A small work lamp has three white LEDs that shine to all sides. This part gathers their side light into a forward beam, within about 30° of the axis. There are two lamps per robot and 300 are needed a year.

Heights are from the LED board's face, on the lamp's axis:
- The LEDs lie inside a 12 mm circle.
- Two screw heads, 3.8 across and 2 high, stand 9.5 mm from the axis.
- The lamp body's bore is 26 mm up to height 2, widens to 31.6 at height 10 and ends at height 14. Its end face reaches out to 34 mm.
- A flat lens, 34 in diameter, presses down over that end face through a soft seal and can clamp the part.
- It must not rattle or touch the board. The lamp is sealed, and gives about 1 W.

A thin bright bowl, hung by its rim, meets all the points. It is spun from soft 1050 aluminium, 0.6 mm thick, over a mandrel that has the bright face, and then polished.

The flat rim, 34 across, lies on the body's end face under the lens. The lens clamps it, so it needs no screws and stays clear of the board. The 12 mm hole leaves the LEDs open.

The wall has three facets, at 45°, 34° and 21° to the axis. Light from the board's centre that strikes their middles leaves at about 26°, 12° and 7° to the axis, inside the 30° asked for. The first facet starts 7 mm from the axis and rises at once, which takes it over the screw heads. A radius joins wall and rim, so the metal can flow there.

The part in build123d (millimetres):

```python
"""Lamp reflector. z = 0 is the bright face round the hole, 2.5 mm above the LED board's face."""

import math
from build123d import *

LENS_D = 34
REFLECTOR_T, REFLECTOR_HOLE, REFLECTOR_R = 0.6, 12, 1.3
REFLECTOR = [(7, 0), (10.6, 3.6), (13.3, 7.6), (15, 12.1), (LENS_D / 2, 12.1)]  # its bright face, in three facets


def corners(sketch, *places):
    """The corners of a sketch that lie at these places."""
    return [v for v in sketch.vertices() if any(math.dist((v.X, v.Y), p) < 0.01 for p in places)]


face = [Vector(REFLECTOR_HOLE / 2, 0), *map(Vector, REFLECTOR)]
normals = [(b - a).normalized().rotate(Axis.Z, -90) for a, b in zip(face, face[1:])]
back = [point + (m + n) * (REFLECTOR_T / (1 + m.dot(n))) for point, m, n in zip(face, normals[:1] + normals, normals + normals[-1:])]
with BuildPart() as reflector:
    with BuildSketch(Plane.XZ) as wall:
        Polygon(*back, *reversed(face), align=None)
        fillet(corners(wall, REFLECTOR[-2]), REFLECTOR_R)
        fillet(corners(wall, (back[-2].X, back[-2].Y)), REFLECTOR_R - REFLECTOR_T)
    revolve(axis=Axis.Z)

result = reflector.part
```
